- A lid for the round recess at the top of a robot's upper arm, where nine screws hold the elbow joint. It should finish level with the arm's outer face.
- Datum: joint axis on the recess's floor.
- Recess: 99 across, 19 deep.
- Nine M10 socket heads, 16 across and 10 high, on an 80 circle, the first at 0°.
- Three M4 threads, 8 deep, on the same 80 circle at 20, 140 and 260°.
- Load: knocks and a hand's push. Dusty shop, 0 to 45 °C.
- Removed for greasing; 200 a year.

The lid has to bridge 19 mm of depth and pass between screw heads, and only 200 are made in a year. Printing in PA12 powder makes disc and posts together without a tool.

The disc is 98 mm across, which leaves 0.5 mm all round, and 3 mm thick. Its top lies level with the arm and its underside 6 mm over the M10 heads.

Three 9 mm posts reach down to the floor, so each M4 screw clamps through solid material. They stand midway between two heads: the centres are 2 × 40 × sin 10° = 13.9 mm apart, less 8 and 4.5, which leaves 1.4 mm. A thicker post would soon touch. The sunk heads lie in the disc over the posts, so nothing stands out to catch a cable.

The model, in OpenSCAD:

```openscad
// Elbow cap; z runs outward along the joint axis, and the recess's floor lies at z = 103.

$fn = 192;

CLEAR = 4.5;  // M4
J3_FLOOR = 103;
J3_SPOT_D = 99;
CAP_THICK = 3;
CAP_POST = 9;
J3_CAP = [80, 3, 20];  // bolt circle, count, start angle
SINK = 9;  // head of ISO 10642 M4
top = 122;
eps = 0.01;

// Places the children evenly on a bolt circle.
module ring(circle, count, start = 0)
    for (k = [0 : count - 1])
        rotate([0, 0, start + 360 * k / count])
            translate([circle / 2, 0, 0])
                children();

module countersink(depth) {
    wide = SINK / 2;
    core = CLEAR / 2;
    rotate_extrude()
        polygon([
            [0, eps], [wide + eps, eps], [core, core - wide],
            [core, -depth - eps], [0, -depth - eps]
        ]);
}

difference() {
    union() {
        translate([0, 0, top - CAP_THICK])
            cylinder(d = J3_SPOT_D - 1, h = CAP_THICK);
        translate([0, 0, J3_FLOOR])
            ring(J3_CAP[0], J3_CAP[1], J3_CAP[2])
                cylinder(d = CAP_POST, h = top - J3_FLOOR);
    }
    translate([0, 0, top])
        ring(J3_CAP[0], J3_CAP[1], J3_CAP[2])
            countersink(top - J3_FLOOR);
}
```
